- Closes the rear of a welding robot's elbow case, and carries what is mounted behind it.
- Datum: the roll axis at the case's rear face; angles from the horizontal, seen from behind.
- Case rim: 14 mm wide, its outside 80 mm round the roll axis and 50 mm round the motor's axis, which lies 85.1 mm out at 35°.
- Case threads, M5: six on a 146 mm circle at 100, 145, 190, 235, 305 and 336°; one 127 mm out at 35°.
- On the roll axis: a plastic bush with a 40 mm seat, which holds a long cable pipe.
- Roll motor: on a sliding plate with four M5, ±12 mm along and ±36.5 mm across the line of centres. Its 49 mm pulley passes in with the motor slid 4 mm inward.
- Wire feeder's bracket: four M6 at (-34, -2), (-8, 38), (-40, -34), (30, -34); 100 N, 140 mm behind.
- Belt: it runs round a pulley of 63 mm pitch diameter on the roll axis and the motor's, of 45.8 mm. The belt must be visible in service. Dust and spatter; 400 a year.

Three things hang on this cover, so it is a 12 mm plate and not a thin lid. It is flat all over, so it needs no pattern: it is laser-cut from 6061-T6, bored on the mill, then drilled and tapped in a jig.

- **Thickness:** 12 mm gives the feeder's M6 screws, which carry 100 × 0.14 = 14 N m, full threads in aluminium. It also gives the pipe's bush a long seat.
- **Outline:** it follows the case's rim.
- **Pipe seat:** a 40 mm H7 bore on the roll axis.
- **Motor opening:** 59 mm. With the motor slid 4 mm inward, the 49 mm pulley still has about 1 mm of room.
- **Case screws:** their heads are 5 mm high and sit in counterbores 6 mm deep, which leaves the outer face flat for the motor plate and bracket.
- **Belt window:** a 16 mm hole over the belt, to steer it on and read its tension. A plug closes it.

The part in CadQuery (millimetres):

```python
"""Elbow cover."""

import math
import cadquery as cq


def circle(pcd, n, start=0):
    return [(pcd / 2 * math.cos(a), pcd / 2 * math.sin(a)) for a in (math.radians(start + 360 * k / n) for k in range(n))]


def centres(teeth, driven, driver):
    """The distance between the pulleys at which this belt is tight."""
    free = BELT_PITCH * (teeth - (driven + driver) / 2)
    return (free + math.sqrt(free**2 - 2 * (BELT_PITCH * (driven - driver) / math.pi) ** 2)) / 4


CLEARANCE = {2.5: 2.9, 3: 3.4, 4: 4.5, 5: 5.5, 6: 6.6, 8: 9, 10: 11}
BELT_PITCH = 3
LEAD_IN = 0.5
ROLL_MOTOR_ANGLE = 35
ROLL_MOTOR_DISTANCE = centres(teeth=114, driven=66, driver=48)
CASE_R = 80
BULGE_R = 50
CASE_COVER_T = 12
CASE_COVER_SPOTS = [circle(146, 1, a)[0] for a in (100, 145, 190, 235, 305, 336)] + [circle(254, 1, ROLL_MOTOR_ANGLE)[0]]
COVER_BORE, BELT_WINDOW, WINDOW_D = 40, (45, -3), 16
BRACKET_SPOTS = [(-34, -2), (-8, 38), (-40, -34), (30, -34)]


def elbow_cover_flat():
    """The band round the case and the motor's bulge, drawn with x towards the motor."""
    a = math.acos((CASE_R - BULGE_R) / ROLL_MOTOR_DISTANCE)
    c, s = math.cos(a), math.sin(a)
    return (
        cq.Workplane("XY")
        .transformed(rotate=(0, 0, ROLL_MOTOR_ANGLE))
        .moveTo(CASE_R * c, -CASE_R * s)
        .lineTo(ROLL_MOTOR_DISTANCE + BULGE_R * c, -BULGE_R * s)
        .threePointArc((ROLL_MOTOR_DISTANCE + BULGE_R, 0), (ROLL_MOTOR_DISTANCE + BULGE_R * c, BULGE_R * s))
        .lineTo(CASE_R * c, CASE_R * s)
        .threePointArc((-CASE_R, 0), (CASE_R * c, -CASE_R * s))
        .close()
    )


def make_elbow_cover():
    cover = elbow_cover_flat().extrude(CASE_COVER_T)

    # the bore, with its lead-in
    cover = (
        cover.faces(">Z").workplane(origin=(0, 0, 0))
        .hole(COVER_BORE)
        .edges(cq.selectors.NearestToPointSelector((0, 0, CASE_COVER_T)))
        .chamfer(LEAD_IN)
    )

    # the motor's opening and the tapped holes of its plate
    cover = (
        cover.faces(">Z").workplane(origin=(0, 0, 0))
        .transformed(rotate=(0, 0, ROLL_MOTOR_ANGLE))
        .center(ROLL_MOTOR_DISTANCE, 0)
        .hole(59)
    )
    cover = (
        cover.faces(">Z").workplane(origin=(0, 0, 0))
        .transformed(rotate=(0, 0, ROLL_MOTOR_ANGLE))
        .center(ROLL_MOTOR_DISTANCE, 0)
        .rarray(24, 73, 2, 2)
        .hole(5)
    )

    # to steer the belt onto the motor's pulley, and to read its tension
    cover = cover.faces(">Z").workplane(origin=(0, 0, 0)).pushPoints([BELT_WINDOW]).hole(WINDOW_D)

    # the cover's own screws, with counterbores for the heads
    cover = cover.faces(">Z").workplane(origin=(0, 0, 0)).pushPoints(CASE_COVER_SPOTS).cboreHole(CLEARANCE[5], 10, 6)

    # the tapped holes of the bracket
    return cover.faces(">Z").workplane(origin=(0, 0, 0)).pushPoints(BRACKET_SPOTS).hole(6)


result = make_elbow_cover()
```
